When a steam cleaner's safety valve opens, its steam must be led down to a union in the deck, and from there out of the cabinet.

Datum: the union's axis at the deck's top face; x right, z up.
- The union's mouth is at z 20, facing up. The valve's mouth is at x −93, z 262, facing right. Both are compression fittings for 10 mm tube, 12 mm deep.
- The lagged boiler, 208 mm across, runs front to back with its axis at x −125, z 125.
- Hot fittings stand 50 mm in front of and behind the line between the two mouths.
- Flow is up to 4 g/s of steam, from a valve set at 10 bar.
- No water may collect in the line.
- The yard must be able to undo its joints with spanners. 120 a year.

A blocked or flooded relief line defeats the safety valve, so the route has no low point. It runs level out of the valve, turns once and drops straight into the union. The whole pipe stays in one plane, midway between the hot fittings, and its falling leg passes 16 mm clear of the boiler's lagging.

The fittings ask for 10 mm outside. With a 1 mm wall the bore is 8 mm, or 50 mm². Near atmospheric pressure, 4 g/s at 0.6 kg/m³ moves at 0.004/(0.6 × 0.00005) = 133 m/s, well below the speed of sound in steam.

Stainless 304 stands hot, wet steam without paint. The tube is bent at 25 mm radius, two and a half diameters, which keeps the bore open. Each end runs the full 12 mm into its fitting and is deburred so that the ferrule slides on. The mouths face at right angles, so the pipe can't slide into both once they are fixed: it goes into the valve first, and enters the union as the boiler is lowered on to the deck. To take it out, the boiler's other pipes are undone, and the boiler is unbolted and lifted by more than 12 mm.

CAD program (OpenSCAD, mm):

```openscad
// Relief pipe. Leads the safety valve's steam down to a union in the deck.
// The origin is the middle of the pipe's end inside the valve, at x -105, z 262 from the brief's datum; x right, z up

$fn = 96;

DECK_Z = 245;
BOILER_X = -85;
BOILER_Z = 370;
BOILER_D = 168;
BOSS_H = 28;
PIPE_D = 10;
PIPE_WALL = 1;
PIPE_R = 25;
PIPE_SOCKET = 12;
UNION_OUT = 20;
RELIEF_X = 40;

RELIEF_START_X = BOILER_X + 32 - PIPE_SOCKET;
RELIEF_START_Z = BOILER_Z + BOILER_D / 2 + BOSS_H + 25;
RUN = RELIEF_X - RELIEF_START_X;                            // from the valve to the corner
DROP = RELIEF_START_Z - (DECK_Z + UNION_OUT - PIPE_SOCKET); // from the corner to the union
eps = 0.01;

// A bent rod along the centre line, longer by extra at both ends.
module bent_rod(run, drop, d, radius, extra = 0) {
    translate([-extra, 0, 0])
        rotate([0, 90, 0])
            cylinder(d = d, h = run - radius + extra + eps);
    translate([run - radius, 0, -radius])
        rotate([90, 0, 0])
            rotate_extrude(angle = 90)
                translate([radius, 0])
                    circle(d = d);
    translate([run, 0, -drop - extra])
        cylinder(d = d, h = drop - radius + extra + eps);
}

// A bent tube through the corner of its centre line.
module tube(run, drop, d, wall, radius) {
    difference() {
        bent_rod(run, drop, d, radius);
        bent_rod(run, drop, d - 2 * wall, radius, extra = 1);
    }
}

tube(RUN, DROP, PIPE_D, PIPE_WALL, PIPE_R);
```
